A servo motor turns a robot's turret on its fixed base through this pinion, 400 a year. All distances are from the motor's flange. The shaft is Ø22, ends at 45 mm, and has a shoulder at 7 mm, a 6 mm key from 12 to 40 mm and an M6 thread in its end. The mating gear has 88 teeth of module 2, at 115 mm centres, with its face between 35 and 51 mm; the ratio is 88:27. The pinion goes in with the motor, through a Ø72 hole whose floor lies at 58 mm. Torque is 15.6 N m at most, reversing constantly, at up to 3,720 rpm in grease. Any looseness on the shaft appears at the tool.

Twenty-seven teeth of module 2 give a tip diameter of 58 mm, which passes the Ø72 hole. The teeth run from 33 to 55 mm, so they overlap the gear's face at both ends and stop 3 mm short of the floor.

Constant reversal is the hard part. A close-fitting keyway takes the torque, and an M6 screw draws a 4 mm web against the shaft's end, so the pinion cannot creep. The screw's head is sunk in the face.

The bore is blind, so a groove of Ø28.6 near its floor gives the keyway tool and the grinding wheel somewhere to run out. A Ø36 hub reaches back to 8 mm and guides the pinion along nearly the whole shaft.

The steel is 16MnCr5, hobbed, hardened and ground.

The part in build123d (millimetres):

```python
"""J1 pinion."""

import math
from types import SimpleNamespace as Sizes
from build123d import *

ALONG_Z = Plane.XY
LEAD_IN = 0.5
CLEAR = {3: 3.4, 4: 4.5, 5: 5.5, 6: 6.6, 8: 9, 10: 11}
COUNTERBORE = {4: 8, 5: 9.5, 6: 11, 10: 17.5}
KEYWAY = {12: (4, 1.8), 14: (5, 2.3), 22: (6, 2.8)}  # DIN 6885: width, depth in the hub
CORD = 2


def evenly(count, first=0):
    return [first + 360 * k / count for k in range(count)]


def polar(r, angle):
    return r * math.cos(math.radians(angle)), r * math.sin(math.radians(angle))


MOTOR_130 = Sizes(frame=130, corner=162, flange=14, flat=87, pcd=145, m=8, pilot=110, pilot_h=6, shaft=22, shaft_l=45, shoulder=7, end_m=6, rotor=68, brake=48, cap=84, cap_l=45, power_at=128, cord=CORD, seal="130 seal")
BACKLASH = 0.08
RELIEF = (7, 3)
UNDERCUT = 0.4
PINION_1 = Sizes(module=2, teeth=27, shift=0, motor=MOTOR_130, hub=36, hub_end=33, start=33, end=55, seat=49)


def upward(face):
    return face if face.normal_at().Z > 0 else -face


def outline(corners):
    """A face through corners (u, v); a third number rounds that corner."""
    with BuildSketch() as sketch:
        Polygon(*[c[:2] for c in corners], align=None)
        for u, v, r in [c for c in corners if len(c) == 3]:
            fillet(sketch.vertices().sort_by_distance((u, v, 0))[0], r)
    return upward(sketch.sketch.face())


def oblong(u0, u1, v0, v1, r=0):
    return outline([(u, v, r)[:3 if r else 2] for u, v in ((u0, v0), (u1, v0), (u1, v1), (u0, v1))])


def turn(corners, axis=ALONG_Z, mode=Mode.ADD):
    """Revolves a half section (radius, place along the axis)."""
    section = corners if isinstance(corners, Face) else outline(corners)
    revolve(Plane(axis.origin, axis.x_dir, -axis.y_dir) * section, Axis(axis.origin, axis.z_dir), mode=mode)


def prism(face, plane, start, end, mode=Mode.ADD, taper=0):
    """Extrudes a face from start to end along the plane's normal."""
    extrude(plane.offset(start) * face, amount=abs(end - start), dir=plane.z_dir * math.copysign(1, end - start), taper=taper, mode=mode)


def disc(d, start, end, axis=ALONG_Z, mode=Mode.ADD):
    turn([(0, start), (d / 2, start), (d / 2, end), (0, end)], axis, mode)


def bore(d, mouth, floor, axis=ALONG_Z, lead=LEAD_IN):
    """A machined seat with a lead-in at its mouth."""
    inward = math.copysign(lead, floor - mouth)
    turn([(0, mouth), (d / 2 + lead, mouth), (d / 2, mouth + inward), (d / 2, floor), (0, floor)], axis, Mode.SUBTRACT)


def flank(module, teeth, shift, backlash):
    """Radii and half angles of an involute tooth, from root to tip."""
    pitch, alpha = module * teeth / 2, math.radians(20)
    base, root, tip = pitch * math.cos(alpha), pitch - (1.25 - shift) * module, pitch + (1 + shift) * module
    involute = lambda r: math.tan(a := math.acos(min(base / r, 1))) - a
    half = (math.pi * module / 2 + 2 * shift * module * math.tan(alpha) - backlash) / (2 * pitch) + involute(pitch)
    low = max(base, root)
    return [(r, math.degrees(half - involute(r))) for r in [root] * (root < base) + [low, (2 * low + tip) / 3, tip]]


def gear_face(module, teeth, shift=0):
    """A spur gear with a tooth on +x."""
    side = flank(module, teeth, shift, BACKLASH)
    (root, foot), (tip, land), step = side[0], side[-1], 360 / teeth
    edges = []
    for a in evenly(teeth):
        for way in (-1, 1):
            points = [polar(r, a + way * half) for r, half in side]
            edges += [Edge.make_line(*points[:2])] * (len(points) > 3) + [Edge.make_three_point_arc(*points[-3:])]
        edges.append(Edge.make_three_point_arc(*[polar(tip, a + k * land) for k in (-1, 0, 1)]))
        edges.append(Edge.make_three_point_arc(*[polar(root, a + b) for b in (foot, step / 2, step - foot)]))
    return upward(Face(Wire(edges)))


def keyway(shaft, start, end):
    width, depth = KEYWAY[shaft]
    prism(oblong(0, shaft / 2 + depth, -width / 2, width / 2), ALONG_Z, start, end, Mode.SUBTRACT)


def relief_size(motor):
    """The groove in which the keyway and the ground bore run out."""
    return motor.shaft + 2 * KEYWAY[motor.shaft][1] + 1


p = PINION_1

m = p.motor
start = m.shoulder + 1
with BuildPart() as gear:
    prism(gear_face(p.module, p.teeth, p.shift), ALONG_Z, p.start, p.end)
    turn([(0, start), (p.hub / 2 - LEAD_IN, start), (p.hub / 2, start + LEAD_IN), (p.hub / 2, p.hub_end), (0, p.hub_end)])
    if p.start > p.hub_end:
        disc(p.neck, p.hub_end, p.start)
    bore(m.shaft, start, m.shaft_l)
    keyway(m.shaft, start, m.shaft_l - RELIEF[0])
    disc(relief_size(m), m.shaft_l - RELIEF[0], m.shaft_l - RELIEF[1], mode=Mode.SUBTRACT)
    disc(m.shaft + UNDERCUT, m.shaft_l - RELIEF[0], m.shaft_l, mode=Mode.SUBTRACT)
    disc(CLEAR[m.end_m], start, p.end, mode=Mode.SUBTRACT)
    if p.seat < p.end:
        disc(COUNTERBORE[m.end_m], p.seat, p.end, mode=Mode.SUBTRACT)

result = gear.part
```
